Floor tray of a walk-through cleanroom air shower. Datum: footprint centre at the tray's underside, x across, y through the doors.
- Two cabinets stand at x ±400 to ±700, y ±500, 45 mm up, on bearers fixed to the tray's floor. Their outer faces are flush with the tray.
- Between x ±400 nothing may rise above 25 mm. The door leaves pass at 29 mm.
- Sills stand at y ±420. Five tread supports, 84 wide and 810 long, stand at x 0, ±135 and ±270.
- M12 levelling screws at (±625, ±440) reach the floor through the tray. M10 floor anchors sit at (±330, ±370).
- After shimming: 1500 N under one foot. While levelling, two diagonal screws may carry 2 kN each, through the bearers.
- −5 to 45 °C, 85% humidity, spills, 70% isopropanol.
- 300 a year.

The tray ties two cabinets and a doorway floor together, and lies where spills collect. I make it from one 1.52 mm sheet of stainless 304, laser cut and folded, so the floor has no joint between the cabinets.

Four walls are folded up 45 mm, level with the bearers' tops. They meet the cabinets' shells edge to edge and hide the bearers. Across each 800 mm doorway they drop to 25 mm, which leaves 4 mm under the leaf. The corners are relieved so that all four walls can be bent.

The levelling holes are 14 mm. An M12 screw has 1 mm of play all round, so it pushes on the floor and lifts the bearers without touching the tray. The anchor holes are 13 mm for M10. Their edges are 330 − 6.5 − 312 = 11.5 mm from the outermost tread support, so anchors can be tightened with the supports in place.

CAD program (build123d, mm):

```python
"""Base tray."""

import math
from functools import cache
from build123d import *

STIFF = 1.52
LOOSE = {4: 5, 5: 6, 6: 7, 10: 13, 12: 14}  # between folded or welded pieces
WIDTH = 1400
DEPTH = 1000
CABINET = 300
BASE_H = 45
SILL_H = 25
WALL_X = WIDTH / 2 - CABINET
ANCHORS = [(x, y) for x in (-330, 330) for y in (-370, 370)]  # it stands by itself, and takes M10 floor anchors on site
JACK_D = 12
JACKS = [(225, -440), (225, 440)]
CUT = Mode.SUBTRACT


def both_sides(points):
    return [(s * x, s * y) for s in (1, -1) for x, y in points]


def span(size, middle=0):
    return middle - size / 2, middle + size / 2


def outline(plane, corners):
    """A closed sketch through (u, v) or (u, v, radius)."""
    points = [Vector(c[0], c[1]) for c in corners]
    turns = []
    for k, (point, corner) in enumerate(zip(points, corners)):
        radius = corner[2] if len(corner) > 2 else 0
        back, on = (points[k - 1] - point).normalized(), (points[(k + 1) % len(points)] - point).normalized()
        if radius:
            half = math.acos(back.dot(on)) / 2
            leg = radius / math.tan(half)
            turns.append([point + back * leg, point + (back + on).normalized() * (radius / math.sin(half) - radius), point + on * leg])
        else:
            turns.append([point])
    with BuildSketch(plane) as sketch:
        with BuildLine():
            for before, turn in zip(turns[-1:] + turns, turns):
                Line(before[-1], turn[0])
                if len(turn) > 1:
                    ThreePointArc(*turn)
        make_face()
    return sketch.sketch


def folded(plane, path, t):
    """The section of a sheet that lies on the left of a path. Inside radii are t, or a corner's third number."""
    points = [Vector(p[0], p[1]) for p in path]
    ways = [(b - a).normalized() for a, b in zip(points, points[1:])]
    near, far = [], []
    for k, (point, corner) in enumerate(zip(points, path)):
        a, b = ways[max(k - 1, 0)], ways[min(k, len(ways) - 1)]
        across = point + Vector(-a.Y - b.Y, a.X + b.X) * (t / (1 + a.dot(b)))
        inside, turn = corner[2] if len(corner) > 2 else t, a.cross(b).Z
        radii = (0, 0) if abs(turn) < 1e-9 else (inside + t, inside) if turn > 0 else (inside, inside + t)
        near.append((point.X, point.Y, radii[0]))
        far.append((across.X, across.Y, radii[1]))
    return outline(plane, near + far[::-1])


def prism(sketch, axis, ends, mode=Mode.ADD):
    """Extrudes a sketch that lies on a main plane from one place on the axis to another."""
    way = Vector(*(float(axis == a) for a in "XYZ"))
    extrude(sketch.moved(Location(way * ends[0])), amount=ends[1] - ends[0], dir=way, mode=mode)


def block(x, y, z, mode=Mode.ADD):
    with Locations((sum(x) / 2, sum(y) / 2, sum(z) / 2)):
        Box(abs(x[1] - x[0]), abs(y[1] - y[0]), abs(z[1] - z[0]), mode=mode)


def bosses(axis, points, d, ends, mode=Mode.ADD):
    """Cylinders along an axis; the points give the two other coordinates in the order x, y, z."""
    k = "XYZ".index(axis)
    with Locations(*[(*p[:k], sum(ends) / 2, *p[k:]) for p in points]):
        Cylinder(d / 2, abs(ends[1] - ends[0]), rotation=[(0, 90, 0), (90, 0, 0), (0, 0, 0)][k], mode=mode)


def holes(axis, points, d, ends):
    bosses(axis, points, d, ends, CUT)


def pan(length, width, height, t, lip=0):
    """A tray on z = 0 with four walls folded up, relieved at the corners; the walls along x cover the ends of the others."""
    relief = 2 * t + 0.3
    wall = (relief, height - relief if lip else height)

    def section(plane, half):
        path = [(-half, height), (-half, 0), (half, 0), (half, height)]
        return folded(plane, [(lip - half, height), *path, (half - lip, height)] if lip else path, t)

    prism(section(Plane.XZ, length / 2), "Y", span(width - 2 * relief))
    for s in (-1, 1) if lip else ():  # the first two lips end short, so that the punch reaches the other two walls
        block(span(length), (s * (width / 2 - lip - height), s * width / 2), (wall[1], height), CUT)
        for x in (-length / 2, length / 2 - t):
            block((x, x + t), (s * (width / 2 - lip - height + 2), s * (width / 2 - relief)), (wall[1], height))
    prism(section(Plane.YZ, width / 2), "X", span(length - 2 * relief))
    for s in (-1, 1):
        block((s * length / 2, s * (length / 2 - t)), span(width - 2 * t - 0.4), wall)
        block(span(length), (s * width / 2, s * (width / 2 - t)), wall)


@cache
def make_base_tray():
    with BuildPart() as tray:
        pan(WIDTH, DEPTH, BASE_H, STIFF)
        block(span(2 * WALL_X), span(DEPTH), (SILL_H, BASE_H), CUT)  # doorways
        holes("Z", ANCHORS, LOOSE[10], (0, STIFF))
        holes("Z", both_sides([(WALL_X + x, y) for x, y in JACKS]), LOOSE[JACK_D], (0, STIFF))
    return tray.part


result = make_base_tray()
```
